In a robot's wrist the hand swings on a thin bearing, and the gear motor that drives it sits inside that bearing. This part holds both. Measure outward along the pitch axis from the seat on the wrist's bracket.

- Bracket: 6 mm thick with a 32 mm opening. Four countersunk M3 × 12 screws come through it on a 41 mm circle at 45°.
- Gear motor: 32 mm across, face at 11 mm, pilot 16 × 2 mm, four M3 threads on a 26 mm circle at 45°.
- Bearing: 40 mm bore, 5 mm wide, from 10.5 to 15.5 mm. Its inner ring's shoulder may be at most 43.5 mm across. A 2.5 mm clamp disc holds that ring from outside.
- Swinging arm: begins at 9 mm, with a 47.5 mm opening.

Force on the tool tilts the bearing with 6.5 N m, and the motor reacts with up to 7.5 N m. Five a year.

Bearing seat and motor bore must run true to each other, so this is a turned part, in 6061, with its holes drilled on the mill.

The bore is 32.04 mm wide and 11 mm deep, and ends at a wall 4.35 mm thick with a 16 mm hole for the motor's pilot. Four 3.4 mm holes in that wall let one set of screws do two jobs: they pass through clamp disc and wall into the gearhead, and so hold the motor and the bearing's inner ring together. The bearing's seat is 39.99 mm across and ends 0.15 mm short of the ring's face, so the disc always presses on the ring.

Outside, the part is 48 mm across for 8.5 mm, which gives the bracket's screws room for threads 7 mm deep. It then drops to 43.5 mm, before the swinging arm begins, and clears its opening by 2 mm all round. At 7.5 N m each of those screws has to hold 7.5/0.0205/4 = 91 N by friction.

The part in CadQuery (millimetres):

```python
"""Pitch barrel. Holds the pitch axis's gearhead and carries the hand's bearing.

z runs outward from the bracket's inner face, so the seat on the bracket, from which the brief measures, is at z = 6.
"""

import math
import cadquery as cq

CLEAR = {3: 3.4, 4: 4.5, 5: 5.5, 6: 6.6}
THREAD_PITCH = {3: 0.5, 4: 0.7, 5: 0.8, 6: 1}
LEAD_IN = 0.5
PILOT_PLAY = 0.04  # added to the bore, so that the gearhead slides in
SLIP = 0.01  # taken off the seat, so that the bearing slides on
SMALL_MOTOR = dict(d=32, gear=45, can=22, motor=27, encoder=7, pilot=16, pcd=26, m=3, shaft=6, out=19, key=(2, 14, 1.2, 13))  # four stages
PITCH_MOTOR = dict(SMALL_MOTOR, shaft=8, out=16, key=(3, 12, 1.8, 9))  # ordered with a key one size over DIN 6885's, for its 7.5 N m
CHEEK_T = 6
PITCH_FACE = 17
BARREL_D, BARREL_END, BARREL_PCD, BARREL_THREAD = 48, 14.5, 41, 7
THIN_RING_D = 40
THIN_RING_B = 5
THIN_RING_Z = 16.5
THIN_SHOULDERS = (43.5, 47.5)
THIN_NIP = 0.15


def polar(r, angle):
    return (r * math.cos(math.radians(angle)), r * math.sin(math.radians(angle)))


def circle_of(pcd, count, start=0):
    return [polar(pcd / 2, start + 360 * k / count) for k in range(count)]


def bevelled(corners):
    """A chain of turned corners (diameter, z, chamfer) as points (diameter, z)."""
    points = []
    for k, (d, z, *size) in enumerate(corners):
        for other in ((corners[k - 1], corners[(k + 1) % len(corners)]) if size else ()):
            run = math.hypot((other[0] - d) / 2, other[1] - z)
            points.append((d + (other[0] - d) * size[0] / run, z + (other[1] - z) * size[0] / run))
        if not size:
            points.append((d, z))
    return points


def turned(points):
    """A solid turned about z from points (diameter, z)."""
    return cq.Workplane("XZ").polyline([(d / 2, z) for d, z in points]).close().revolve(360, (0, 0), (0, 1))


def tap_depths(m, thread):
    """Depth of the tap's tip and of the drill's full diameter, for a blind thread."""
    return thread, thread + 2 * THREAD_PITCH[m]


def tapped(m, thread):
    """A blind hole from z = 0 upward: m wide to the tap's depth, then the drilled core and its point."""
    core = m - THREAD_PITCH[m]
    depth, drilled = tap_depths(m, thread)
    return turned([(0, 0), (m, 0), (m, depth), (core, depth), (core, drilled), (0, drilled + 0.18 * core)])


C = LEAD_IN


def motor_holes(motor):
    return circle_of(motor["pcd"], 4, 45)


BARREL_HOLES = circle_of(BARREL_PCD, 4, 45)
THIN_RING_END = THIN_RING_Z + THIN_RING_B
BARREL_OUTSIDE = [(BARREL_D, CHEEK_T, 0.3), (BARREL_D, BARREL_END), (THIN_SHOULDERS[0], BARREL_END), (THIN_SHOULDERS[0], THIN_RING_Z), (THIN_RING_D - SLIP, THIN_RING_Z), (THIN_RING_D - SLIP, THIN_RING_END - THIN_NIP, C)]
BARREL_INSIDE = [(PITCH_MOTOR["d"] + PILOT_PLAY, CHEEK_T, C), (PITCH_MOTOR["d"] + PILOT_PLAY, PITCH_FACE), (PITCH_MOTOR["pilot"], PITCH_FACE, 0.3), (PITCH_MOTOR["pilot"], THIN_RING_END - THIN_NIP)]

barrel = turned(bevelled([*BARREL_OUTSIDE, *BARREL_INSIDE[::-1]]))

clearance_holes = (
    cq.Workplane("XY", origin=(0, 0, CHEEK_T))
    .pushPoints(motor_holes(PITCH_MOTOR))
    .circle(CLEAR[3] / 2)
    .extrude(THIN_RING_END - CHEEK_T)
)
barrel = barrel.cut(clearance_holes)

thread = tapped(3, BARREL_THREAD).val()
threads = (
    cq.Workplane("XY", origin=(0, 0, CHEEK_T))
    .pushPoints(BARREL_HOLES)
    .eachpoint(lambda loc: thread.moved(loc), useLocalCoordinates=True)
)
barrel = barrel.cut(threads)

result = barrel
```
